A small turbojet with a 200 mm round casing lies between two rails in a drone. Two of these supports carry it from below, 120 a year. Measured from the engine's axis, the rails' inner faces are 112.5 mm to each side. The rails are 15 mm thick and 58 mm high, with their tops 16 mm below the axis.

Two M6 screws come through each rail, 49 and 64 mm below the axis. A 20 mm wide band over the top of the engine pulls down with one M6 screw at 120 mm each side. The keel starts 112 mm below the axis. Together the two supports take 0.8 kN down in a 9 g turn and 0.9 kN along the axis at launch. They sit on the cool part of the casing.

The shape is a flat cradle with two ears, so it is laser cut from 20 mm 6061 plate, as wide as the band above it. The ears rest on top of the rails. They carry the engine's weight directly, about 0.2 kN each, and the side screws hold the saddle against the launch load.

The bore has a 100 mm radius and 10 mm of metal under the casing, which leaves 2 mm over the keel. The top faces stop 0.5 mm below the axis, so the band grips the casing before its ends can meet the saddle. That grip has to hold the 0.9 kN along the axis.

The rail screws enter the edges, in blind M6 holes drilled 21 mm deep. At the upper screw the plate is 25 mm wide between bore and rail, so the hole stays closed, with 2.6 mm of metal where its upper corner comes nearest the bore. Each ear is tapped through its full 15.5 mm. The band's M6 x 25 screws fill 12.5 mm of that and end 3 mm above the rail; longer ones could press on it and lift the saddle. Below the rails the outline tapers to a 124 mm wide foot, since nothing loads those corners.

The part in build123d (millimetres):

```python
"""Engine saddle. Hangs between the rails by its ears.

Y is up, from a level 78 mm below the engine's axis; Z runs along the axis.
"""

from build123d import *

BOTH = (1, -1)
ENGINE_Z = 78
ENGINE_R = 100
CLAMP_W = 20
CLAMP_GAP = 1
RAIL_Y = 120
RAIL_T = 15
RAIL_H = 58
RAIL_TOP = 62
SADDLE_BOLT_ZS = (14, 29)
TAP_DEPTH, DRILL_DEPTH = 16, 21  # blind M6 threads
TAP_DRILL = {2: 1.6, 3: 2.5, 4: 3.3, 5: 4.2, 6: 5, 8: 6.8, 10: 8.5}


def edge_places(xs, level, way):
    """Places on the edge of a flat piece, with z along way * y."""
    return [Pos(x, level) * Rot(-90 * way, 0, 0) for x in xs]


CLAMP_EAR = RAIL_Y + 9
SADDLE_Y, SADDLE_TOP = RAIL_Y - RAIL_T / 2, ENGINE_Z - CLAMP_GAP / 2
SADDLE_TAPS = [Pos(side * SADDLE_Y, z) * Rot(0, 90 * side, 0) for side in BOTH for z in SADDLE_BOLT_ZS]
EAR_TAPS = edge_places((-RAIL_Y, RAIL_Y), SADDLE_TOP, 1)

foot = RAIL_TOP - RAIL_H
right = [(62, ENGINE_Z - ENGINE_R - 10), (SADDLE_Y, foot), (SADDLE_Y, RAIL_TOP), (CLAMP_EAR, RAIL_TOP), (CLAMP_EAR, SADDLE_TOP)]
with BuildPart() as saddle:
    with BuildSketch():
        Polygon(*right, *((-y, z) for y, z in right[::-1]), align=None)
        with Locations((0, ENGINE_Z)):
            Circle(ENGINE_R, mode=Mode.SUBTRACT)
    extrude(amount=CLAMP_W / 2, both=True)
    with Locations(*SADDLE_TAPS):
        CounterBoreHole(TAP_DRILL[6] / 2, 3, TAP_DEPTH, DRILL_DEPTH)
    with Locations(*EAR_TAPS):
        Hole(3, SADDLE_TOP - RAIL_TOP)

result = saddle.part
```
